Argon must reach the weld through a copper nozzle mounted on the side of a laser welding head, and this part holds the nozzle and feeds it. The head offers a vertical face 48 mm wide with two M4 threads 8 mm deep, 24 mm apart on a level line 16 mm above the face's lower edge; from the point midway between them, the beam runs parallel to the face 24 mm behind it, and its focal point is 90 mm below. The nozzle has an M8 thread 10 mm long under a collar 12 mm across and 22 mm long, and reaches 66 mm from that collar's seating face, its tip should end 15 to 25 mm from the focal point, the gas arrives at 0.2 bar by an M5 fitting 12 mm across, and 100 heads are built a year.

The nozzle has to point at the focal point from beside the beam. Its axis starts 14 mm from the head's face, in a 26 mm thick block, so 38 mm from the beam. Tilted 23° from vertical, it drops 38 / tan 23° = 90 mm before it meets the beam, within 1 mm of the focal height. The tip then ends about 21 mm from the focal point.

The collar decides both figures. From the middle of the block and at 22°, it would pass the lower edge of the head's face by only 13 cos 22° - 16 sin 22° - 6 = 0.06 mm, so within ordinary tolerances it could strike the head. From 14 mm and at 23° it clears the edge by 14 cos 23° - 16 sin 23° - 6 = 0.6 mm.

The block is 34 x 28 mm, milled from 6061; the loads are small and the metal sheds heat. A spot face square to the tilted axis seats the collar, with the M8 thread behind it.

Gas enters from the side, 7 mm above the screws' line. Its 3 mm way passes over one screw and meets the 4 mm nozzle way in the middle. The fitting's gasket seals only if the flat reaches 6 mm above the port's centre. The 3 mm radius of the block's other corners would end it at 14 - 3 - 7 = 4 mm, so the corner over the port is only broken, by 0.5 mm, and the flat reaches 6.5 mm. A port 1 mm higher would miss the need by 0.5 mm. Between the port's thread and the screw's counterbore 1.1 mm of wall is left, enough at 0.2 bar. The M4 screw heads are sunk 7 mm. The tilted seat needs a set-up of its own on an angle plate.

The part in OpenSCAD (millimetres):

```openscad
// Nozzle holder. The origin lies on the head's face, midway between the two screws; y points up, z away from the head.

$fn = 96;
eps = 0.01;

HOLDER = [34, 26, 28];  // width, depth from the head's face, height
NOZZLE_SLANT = 23;      // the axis's tilt
NOZZLE_OUT = 14;        // how far from the head's face it starts: the collar clears the head's lower edge by 0.6
NOZZLE_SEAT = 11;       // from the start of the axis to the seat

HOLDER_SCREWS = [[-12, 0], [12, 0]];
SCREW_CLEAR = 4.5;
SCREW_SINK = [8, 7];    // counterbores: diameter, depth

NOZZLE_THREAD = [8, 10];
NOZZLE_PITCH = 1.25;
GAS_THREAD = [5, 6];
GAS_PITCH = 0.8;
GAS_AT = [-HOLDER[0] / 2, 7, 17];

// A hole cut down from z = 0.
module drill(d, depth) {
    translate([0, 0, -depth]) cylinder(d = d, h = depth + eps);
}

// A blind threaded hole, with the core drill's point.
module tap(d, pitch, depth) {
    r = d / 2;
    core = (d - pitch) / 2;
    end = -depth - 3 * pitch;
    rotate_extrude()
        polygon([[0, eps], [r, eps], [r, -depth], [core, -depth], [core, end], [0, end - core * tan(20)]]);
}

// The corner over the gas port is only broken: the fitting's gasket needs the flat.
module holder_flat() {
    x = HOLDER[0] / 2;
    y = HOLDER[2] / 2;
    hull()
        for (corner = [[-1, -1, 3], [1, -1, 3], [1, 1, 3], [-1, 1, 0.5]]) {
            r = corner[2];
            translate([corner[0] * (x - r), corner[1] * (y - r)]) circle(r);
        }
}

module screw_holes() {
    for (p = HOLDER_SCREWS)
        translate([p[0], p[1], HOLDER[1]]) {
            drill(SCREW_SINK[0], SCREW_SINK[1]);
            drill(SCREW_CLEAR, HOLDER[1] + eps);
        }
}

module nozzle_holes() {
    translate([0, 0, NOZZLE_OUT])
        rotate([90 + NOZZLE_SLANT, 0, 0])
            translate([0, 0, NOZZLE_SEAT]) {
                cylinder(d = 13, h = 7);  // nozzle seat
                tap(NOZZLE_THREAD[0], NOZZLE_PITCH, NOZZLE_THREAD[1] + 2);
                drill(4, 21);  // nozzle way
            }
}

module gas_holes() {
    translate(GAS_AT)
        rotate([0, -90, 0]) {
            tap(GAS_THREAD[0], GAS_PITCH, GAS_THREAD[1]);
            drill(3, HOLDER[0] / 2);  // gas way
        }
}

difference() {
    linear_extrude(HOLDER[1]) holder_flat();
    screw_holes();
    nozzle_holes();
    gas_holes();
}
```
